We need the far rear upright of a lifting mast, 40 a year. It stands on a 90 mm wide runner and carries a 90 mm wide head beam, whose underside is 2,260 mm above the runner. Heights below start at the runner.

On its front face, flush with the outer side, it takes a 10 mm plate from 22 to 117, 45 mm angle rungs centred at 222, 1,122 and 2,022, and a 5 mm plate from 1,265 to 1,355. A 4 mm gusset meets the middle of its rear face up to 610.

Two cable clips sit on the outer face at 1,610 and 2,110. Each has one M5 screw, 16 mm forward of the post's middle, and only the outside can be reached.

Load: 4 kN down, with 600 N fore and aft at 1,830. Damp indoor hall.

The beam and runner are both 90 mm wide, so a 90 mm square tube lets every joint lie flush and gives flat faces for rungs and plates. I saw it square to 2,260 mm from S235, which welds readily to its neighbours.

The fore-and-aft load governs. At the foot it makes 600 N x 1.83 m = 1,098 N m. With a 2.5 mm wall the section modulus is about 24,000 mm³, so bending gives 46 MPa, and 4 kN on 855 mm² adds 5 MPa. The gusset only lowers that.

A 2.5 mm wall is too thin for a dependable M5 thread, and nobody can hold a nut inside. The clips therefore get rivet nuts, in two 7 mm holes through the outer wall only. Both lie high up, where the bending is small.

The part in CadQuery (millimetres):

```python
"""Rear post."""

import cadquery as cq

RIVET_NUT = {5: (7, 12), 8: (11, 15)}  # hole and length
CLIP_FOOT = 16
TUBE = 90
TUBE_R = 6
BEAM_WALL = 2.5
POST_TOP = 2350
POST_L = POST_TOP - TUBE
FAR_CLIP_ZS = (2200, 1700)


def box_section(w, h, wall, r, length):
    outer = cq.Workplane("XY").rect(w, h).extrude(length).edges("|Z").fillet(r)
    inner = (
        cq.Workplane("XY")
        .rect(w - 2 * wall, h - 2 * wall)
        .extrude(length)
        .edges("|Z")
        .fillet(r - wall)
    )
    return outer.cut(inner)


FAR_POST_NUTS = [(z - TUBE, -CLIP_FOOT) for z in FAR_CLIP_ZS]  # z and x on the +Y face

post = (
    box_section(TUBE, TUBE, BEAM_WALL, TUBE_R, POST_L)
    .copyWorkplane(cq.Workplane("ZX", origin=(0, TUBE / 2, 0)))
    .pushPoints(FAR_POST_NUTS)
    .hole(RIVET_NUT[5][0], BEAM_WALL + 1)
)

result = post
```
